A survey drone's hollow arms fold down by 90° for transport. This piece joins an arm to its hinge. Datum: the middle of the level pivot axis; outboard and up are positive.

- Hinge base: cheeks 44.2 mm apart. Its inner wall is 10 mm inboard of the pivot, from 10 mm below to 58 mm above, with a 34 mm wide window for leads. The wall is the stop in both positions.
- Pivot: 6 mm pin in two bushes, 8 mm outside, with flanges 12 x 1 mm.
- Lock: a 5 mm pin on the hinge base, 24 mm outboard, entering from either side, open and folded.
- Side guides: 42.2 mm apart, 51.5 mm up.
- Arm: six-sided, 48 mm deep, 43 mm wide, 0.8 mm skin. Its end is centred 31 mm outboard and 32.5 mm up, and it rises outwards at 51°. Its skin has a 3.4 mm screw hole above and below, 15 mm from this end.
- Load: 56 N upwards, 358.5 mm outboard.
- Three 4 mm leads pass through.
- 240 a year.

The thrust makes 56 N x 0.3585 m = 20 N m about the pivot. The fitting's flat back takes this against the base's wall, about 52 mm above the pivot, with some 380 N. Each bush then carries about 190 N, or 12 MPa on the 6 mm pin over the cheek's 2.6 mm. The close positions of pivot, stop and lock call for milled 7075-T6, with these features cut in one set-up before the fork is opened.

The fork is 42 mm wide, which leaves 0.1 mm beside each bush flange. Its lower corner is rounded by 11 mm so that it turns past the wall, and the sole, 10 mm below the pivot, becomes the folded stop.

Both cheeks have two 5.2 mm lock holes, for open and folded. Their play lets the stop, and not the pin, carry thrust.

A hollow spigot runs 26 mm into the arm with a 0.15 mm gap for adhesive. Its flanks are 1.5 mm thick; 4 mm lands above and below take M3 threads. The leads run through it.

The model, in CadQuery:

```python
"""Root fitting. The constants count x outboard and z up, with the pivot at x 175, z -15.
The solid's own origin is the middle of the arm's end: z runs up the arm at 51 degrees, x square to it, outboard and down."""

import math
import cadquery as cq

ARM_WALL = 0.8
ARM_DEPTH = 48
ARM_HALF = 22
ROOT_X = 206
ROOT_Z = 17.5
CLIMB = 51
SPIGOT_L, GLUE_GAP, SPIGOT_SCREW, SPIGOT_WALL, SPIGOT_LAND = 26, 0.15, 15, 1.5, 4
SPIGOT_IN = ARM_WALL + GLUE_GAP
PIVOT_X, PIVOT_Z, LOCK_R, HEEL = 175, -15, 24, 10
LOCK_X = PIVOT_X + LOCK_R
LOCK_HOLES = [(LOCK_X, PIVOT_Z), (PIVOT_X, PIVOT_Z + LOCK_R)]  # open and folded; between them the pin rides on the fork's side, so it drops into both by itself
STOP_X = PIVOT_X - HEEL
FORK_HALF, FORK_T, FLANGE_T = 21, 2.6, 3
SPIGOT_DEEP = SPIGOT_L + FLANGE_T + 0.5
FORK_TOP, FORK_EYE, FORK_WALL, FORK_R = 39.5, (176.5, 25, 16), 2, 6.5
BUSH_D = 8
LOCK_HOLE = 5.2  # the pin drops in with the arm on its stop, and the stop alone takes the thrust
LEAD_IN = 0.4
ROOT = cq.Location((ROOT_X, 0, ROOT_Z), (0, 1, 0), 90 - CLIMB)  # z runs up the arm


def arm_section(z, height, depth=ARM_DEPTH, half=ARM_HALF, inset=0, corner=8):
    """Six sides with soft edges and a crease along each flank."""
    flat = 0.62 * half
    return (
        cq.Workplane("XY", origin=(0, 0, z))
        .polyline([(depth / 2, -flat), (depth / 2, flat), (0, half), (-depth / 2, flat), (-depth / 2, -flat), (0, -half)])
        .close()
        .offset2D(-inset, "intersection")
        .extrude(height)
        .edges("|Z and (>Y or <Y)")
        .fillet(12 - inset)
        .edges("|Z and (>X or <X)")
        .fillet(corner - inset)
    )


def cheek(side, half):
    """The outer face of a cheek: x runs level and outboard, y is -z on the left side and +z on the right."""
    return cq.Plane((0, side * half, 0), (1, 0, 0), (0, side, 0))


def fork_corners():
    """The root fitting from the side. Its back is the stop that thrust presses on, its sole the stop when folded."""
    sin, cos = math.sin(math.radians(CLIMB)), math.cos(math.radians(CLIMB))
    x, _, z = (ROOT * cq.Location((ARM_DEPTH / 2, 0, 0))).toTuple()[0]
    sole = PIVOT_Z - HEEL
    return [(STOP_X, sole), (x - (z - sole) * cos / sin, sole), (x, z), (ROOT_X - (FORK_TOP - ROOT_Z) * sin / cos, FORK_TOP), (STOP_X, FORK_TOP)]


def spigot_room():
    """Thin at the flanks, with a land for a screw above and below."""
    return arm_section(SPIGOT_L - SPIGOT_DEEP, SPIGOT_DEEP, ARM_DEPTH - 2 * (SPIGOT_LAND - SPIGOT_WALL), inset=SPIGOT_IN + SPIGOT_WALL, corner=11)


inner, wall = FORK_HALF - FORK_T, ARM_DEPTH / 2 - FORK_WALL

# the fork, level as it sits on the pivot
fork = (
    cq.Workplane("XZ")
    .polyline(fork_corners())
    .close()
    .extrude(FORK_HALF, both=True)
    .edges("|Y and <Z and (not <X)")
    .fillet(12)
    .edges("|Y and <X and <Z")
    .fillet(HEEL + 1)
    .edges("|Y and <X and >Z")
    .fillet(2)
)
eye = cq.Workplane("XZ").center(*FORK_EYE[:2]).circle(FORK_EYE[2] / 2).extrude(FORK_HALF + 1, both=True)
fork = fork.cut(eye)
for x, z, d in [(PIVOT_X, PIVOT_Z, BUSH_D)] + [(x, z, LOCK_HOLE) for x, z in LOCK_HOLES]:
    for s in (1, -1):
        fork = (
            fork.copyWorkplane(cq.Workplane(cheek(s, FORK_HALF)))
            .pushPoints([(x, -s * z)])
            .cskHole(d, d + 2 * LEAD_IN, 90, depth=FORK_HALF)
        )

# the slot between the cheeks, in the arm's frame
slot = (
    cq.Workplane("XY", origin=(-60, 0, -FLANGE_T - 60))
    .box(wall + 60, 2 * inner, 60, centered=(False, True, False))
    .edges("|Z and >X")
    .fillet(FORK_R)
)
spigot = arm_section(0, SPIGOT_L, inset=SPIGOT_IN).faces(">Z").edges().chamfer(2 * LEAD_IN)
screws = cq.Workplane("YZ").center(0, SPIGOT_SCREW).circle(3 / 2).extrude(ARM_DEPTH, both=True)

result = (
    cq.Workplane(obj=fork.val().moved(ROOT.inverse))
    .cut(slot)
    .union(spigot)
    .cut(spigot_room())
    .cut(screws)
)
```
